- A sign on a transformer bay's steel gate leaf that tells staff which transformer stands behind it.
- It shows two lines of letters 50 mm high, the longer one of eight characters, for reading across a yard.
- The leaf's face is flat and painted. Between the louvres below and a warning sign above, 600 mm of height is free; about 1000 mm of width is free beside the handle.
- The leaf must not be pierced, because rain would get in behind.
- Sun, snow, -45 to +40 °C.
- 80 a year.

Eight characters of about 32 mm take 256 mm, and two lines of 50 mm with gaps of 30 take 190 mm. So the plate is 295 x 190 mm, well inside the free field.

It is 1 mm aluminium 5052, powder coated white. Where the coating is scratched it will not streak the gate with rust. Sheared blanks have straight edges and need no tool of their own.

As the leaf may not be drilled, the plate is glued over its whole back. Two round heads, 6 mm across and 0.5 mm high, are raised on the turret on the upright middle line, 14 mm from the upper and lower edges. They lie in the margins, clear of the letters. They are pushed outward, so the back keeps only two shallow recesses and the glue still meets a flat face.

The model, in build123d:

```python
"""Bay plate."""

from build123d import *

def about(size, middle=0):
    """The two ends of a size that is centred on middle."""
    return middle - size / 2, middle + size / 2


PEG_D = 6
SIGN_T = 1
BAY_PLATE = (295, 190)
RIVET_H = 0.5
RIVET_IN = 14
Y = Vector(0, 1, 0)
UP = (Align.CENTER, Align.CENTER, Align.MIN)
CUT = Mode.SUBTRACT


def block(x, y, z, mode=Mode.ADD):
    """A box between two values on each axis."""
    with Locations((sum(x) / 2, sum(y) / 2, sum(z) / 2)):
        Box(abs(x[1] - x[0]), abs(y[1] - y[0]), abs(z[1] - z[0]), mode=mode)


def boss(d, points, way, length, mode=Mode.ADD):
    """A cylinder from each point along way."""
    with Locations(*[Plane(p, z_dir=way).location for p in points]):
        Cylinder(d / 2, length, align=UP, mode=mode)


def rivet_heads(points):
    for y, mode in ((-SIGN_T, Mode.ADD), (0, CUT)):
        boss(PEG_D, [(x, y, z) for x, z in points], -Y, RIVET_H, mode)


def plate_rivets(height):
    return [(0, z) for z in about(height - 2 * RIVET_IN)]


def make_riveted_plate(width, height):
    with BuildPart() as plate:
        block(about(width), (-SIGN_T, 0), about(height))
        rivet_heads(plate_rivets(height))
    return plate.part


result = make_riveted_plate(*BAY_PLATE)
```
